Two motors and a looped harness on the side of a welding robot's elbow need protection from spatter and dust, to IP54. The datum is the elbow axis on the machined face; x points to the wrist, z to the forearm's side. One motor, 80 mm square, stands 124 mm off the face at x 65, z −17. Another, 60 mm square, lies along x from −16 to 90, centred at z 72 and 60 mm off the face. It is bolted to a gear case that begins at x 90 and z 35 and is 101 mm high. The harness leaves through a cable tube in the back of that case, 28 mm across, at z 100 and 12 mm off the face. Cable loops reach x −66 and 124 mm off the face. Three spacers with M5 threads end 130 mm off the face at (114, −4), (−56, −52) and (20, 33). Foam strips, 3 mm thick on the face and 6 mm on the case, do the sealing. Volume: 1,500 a year.

The contents make a deep, stepped box that must come off easily. At 1,500 a year a mould pays for itself in work saved: in sheet metal this shape would need several welded corners. I choose PC-ABS with a 3 mm wall and 1° of draft.

The outline is 199 × 218 mm with one corner left out, so the walls pass 3 mm from the gear case at the rim. The crown rests on the spacers, 6 mm above the tall motor. Beyond z 45 the contents are lower, and the crown slopes down at 29°.

The lying motor is fixed to the case, so the walls facing the case are cut open from the rim, and the cover slides on over the motor. The mould has to shut off along that opening, its most delicate place.

The rim stops 2 mm short of the face and squeezes the 3 mm foam by a third. Three 5.5 mm holes take the screws; the front one sits in a groove 0.8 mm deep.

The model, in build123d:

```python
"""Elbow cover. Y runs along the elbow axis: the machined face lies at y = 12, and the cover stands off it toward -Y."""

import math
from collections import namedtuple
from functools import cache
from build123d import *

PX, NX, PY, NY, PZ, NZ = (1, 0, 0), (-1, 0, 0), (0, 1, 0), (0, -1, 0), (0, 0, 1), (0, 0, -1)
Cut = namedtuple("Cut", "kind out at size depth above", defaults=(0, 0))


def sin(degrees):
    return math.sin(math.radians(degrees))


def cos(degrees):
    return math.cos(math.radians(degrees))


def level(points, axis, value):
    """The same places, on another level along an axis."""
    return [tuple(value if a else c for a, c in zip(axis, p)) for p in points]


LEAD_IN = 0.5
DRILL_POINT = 140
PITCH = {3: 0.5, 4: 0.7, 5: 0.8, 6: 1, 8: 1.25, 10: 1.5, 12: 1.75, 16: 2}
CLEAR = {3: 3.4, 4: 4.5, 5: 5.5, 6: 6.6, 8: 9, 10: 11, 12: 13.5, 16: 18}
WELD_NUTS = {3: (4.5, 7.5, 3, 0.55), 4: (6, 9, 3.5, 0.65), 5: (7, 10, 4, 0.7), 6: (8, 11, 5, 0.75), 16: (18.8, 24, 13, 1.8)}  # DIN 929 weld nuts: hole, flats, height, pilot
ELBOW_INNER = 12
CASE_FRONT = 126
CASE_NEAR = -89
COVER_DEPTH, COVER_WALL, COVER_BEVEL_FROM, COVER_BEVEL = 133, 3, 45, 29
COVER_OUTLINE = [(-73, -67, 14), (CASE_FRONT, -67, 20), (CASE_FRONT, 32, 8), (87, 32, 3), (87, 151, 10), (-73, 151, 14)]
COVER_RIM = ELBOW_INNER - 2
NOTCH_FRONT = 110
NOTCH_NEAR = -78.6
NOTCH_TOP = 122
COVER_SPACERS = [(114, ELBOW_INNER, -4), (-56, ELBOW_INNER, -52), (20, ELBOW_INNER, 33)]
COVER_FLUTE, FLUTE_DEPTH = [(72, -7, 1.5), (COVER_SPACERS[0][0], COVER_SPACERS[0][2], 6)], 0.8  # it leads to the front screw


def seat(at, out, x=None):
    """A place on a face: its Z points out of the face."""
    return Plane(origin=at, x_dir=x or (PY if out[0] else PX), z_dir=out).location


def seats(points, out, lift=0):
    return [seat(p, out) * Pos(0, 0, lift) for p in points]


def wrapped(circles):
    """The outline that runs anticlockwise round circles (x, y, r), on their tangents; a negative radius is a hollow."""
    lines = []
    for (x0, y0, r0), (x1, y1, r1) in zip(circles, [*circles[1:], circles[0]]):
        a = math.atan2(y1 - y0, x1 - x0) - math.acos((r0 - r1) / math.hypot(x1 - x0, y1 - y0))
        n = Vector(math.cos(a), math.sin(a))
        lines.append((Vector(x0, y0) + n * r0, Vector(x1, y1) + n * r1))
    edges = []
    for (a, b), (c, _) in zip(lines, [*lines[1:], lines[0]]):
        edges.append(Edge.make_line(a, b))
        if (c - b).length > 1e-6:
            edges.append(Edge.make_tangent_arc(b, (b - a).normalized(), c))
    face = Face(Wire(edges))
    return face if face.normal_at().Z > 0 else -face


def rounded(corners, inset=0):
    """A polygon of anticlockwise corners (x, y, radius), or the outline that lies inset inside it."""
    points, circles = [Vector(x, y) for x, y, _ in corners], []
    for k, (_, _, r) in enumerate(corners):
        a, b = (points[k - 1] - points[k]).normalized(), (points[(k + 1) % len(points)] - points[k]).normalized()
        centre = points[k] + (a + b) * (r / abs(a.cross(b).Z))
        circles.append((centre.X, centre.Y, math.copysign(r, b.cross(a).Z) - inset))
    return wrapped(circles)


def oblong(x0, x1, y0, y1, r=0):
    return rounded([(x0, y0, r), (x1, y0, r), (x1, y1, r), (x0, y1, r)])


def prism(outline, axis, start, end, taper=0, edge=0):
    """An outline drawn across an axis (y, z for X; x, z for Y; x, y for Z), extruded from start to end with draft, its far edge rounded."""
    out = tuple(abs(a) * math.copysign(1, end - start) for a in axis)
    with BuildPart() as solid:
        extrude(outline.rotate(Axis.X, 180) if out in (NX, PY, NZ) else outline, abs(end - start), dir=PZ)
        if taper:
            draft([f for f in solid.faces() if abs(f.normal_at().Z) < 0.5], Plane.XY, taper)
        if edge:
            fillet(solid.faces().sort_by(Axis.Z)[-1].edges(), edge)
    return seat(tuple(abs(a) * start for a in axis), out) * solid.part


def rod(d, z0, z1, bore=0):
    solid = Solid.make_cylinder(d / 2, z1 - z0, Plane.XY.offset(z0))
    return solid - rod(bore, z0, z1) if bore else solid


def spun(corners):
    """A solid of revolution about Z from (diameter, z) corners."""
    return Solid.revolve(Face(Wire.make_polygon([(d / 2, 0, z) for d, z in corners])), 360, Axis.Z)


def drill_tip(d):
    return d / 2 / math.tan(math.radians(DRILL_POINT / 2))


def cutter(cut):
    """The room that one machined feature takes, below and above its face."""
    kind, out, _, d, depth, above = cut
    if kind in ("face", "pocket", "slit"):
        return prism(oblong(-d[0] / 2, d[0] / 2, -d[1] / 2, d[1] / 2, *d[2:]), PZ, -depth, above)
    if kind == "tick":
        x, y = ((side - min(d)) / 2 for side in d)
        return prism(wrapped([(-x, -y, min(d) / 2), (x, y, min(d) / 2)]), PZ, -depth, above)
    if kind == "slot":
        width, length, along = d
        x, y, _ = Plane(seat((0, 0, 0), out)).to_local_coords(Vector(along) * (length - width) / 2)
        return prism(wrapped([(-x, -y, width / 2), (x, y, width / 2)]), PZ, -depth, above)
    if kind == "spigot":
        return spun([(d[0], 0), (d[1], 0), (d[1], above), (d[0] - 2 * LEAD_IN, above), (d[0], above - LEAD_IN)])
    if kind == "bore":
        return spun([(0, 0), (0, -depth), (d, -depth), (d, -LEAD_IN), (d + 2 * LEAD_IN, 0)])
    if kind == "blind":
        return spun([(0, 0), (0, -depth - drill_tip(d)), (d, -depth), (d, 0)])
    if kind in ("tap", "ream"):
        core, run_out = (d - PITCH[d], 3 * PITCH[d]) if kind == "tap" else (d - 0.2, 1)
        return spun([(0, 0), (0, -depth - run_out - drill_tip(core)), (core, -depth - run_out), (core, -depth), (d, -depth), (d, 0)])
    return rod(WELD_NUTS[d][0] if kind == "nut" else d, -depth, above)


def machine(cuts):
    """Takes machined features out of the part that is being built."""
    tools = [(cut, cutter(cut)) for cut in cuts]
    add([at * tool for cut, tool in tools for at in seats(cut.at, cut.out)], mode=Mode.SUBTRACT)


def holes(out, at, d, depth):
    machine([Cut("drill", out, at, d, depth)])


@cache
def elbow_cover_body(inset=0):
    crown = ELBOW_INNER - COVER_DEPTH
    bevel = Plane((0, crown, COVER_BEVEL_FROM), z_dir=(0, -cos(COVER_BEVEL), sin(COVER_BEVEL))).offset(-inset)
    with BuildPart() as body:
        add(prism(rounded(COVER_OUTLINE, inset), PY, COVER_RIM, crown + inset, 1))
        split(bisect_by=bevel, keep=Keep.BOTTOM)
        fillet({e for f in body.faces() if f.normal_at().Y < -0.5 for e in f.edges()}, 5 - inset)
    return body.part


def elbow_cover_notch():
    """Where the cover is open toward the gear case."""
    steps = [prism(oblong(78, 140, 25, top, 4), PY, ELBOW_INNER + 1, end, 1) for top, end in ((105.2, NOTCH_NEAR), (NOTCH_TOP, -24))]  # for the motor, and the cable tube
    return steps[0] + steps[1] - prism(oblong(NOTCH_FRONT, 150, 0, 160), PY, ELBOW_INNER + 2, CASE_NEAR, -1)


def elbow_cover_flute():
    return prism(wrapped(COVER_FLUTE), PY, ELBOW_INNER - COVER_DEPTH, ELBOW_INNER - COVER_DEPTH + FLUTE_DEPTH, 20)


with BuildPart() as cover:
    add(elbow_cover_body())
    add(elbow_cover_body(COVER_WALL), mode=Mode.SUBTRACT)
    add([elbow_cover_notch(), elbow_cover_flute()], mode=Mode.SUBTRACT)
    holes(NY, level(COVER_SPACERS, PY, ELBOW_INNER - COVER_DEPTH), CLEAR[5], COVER_WALL)

result = cover.part
```
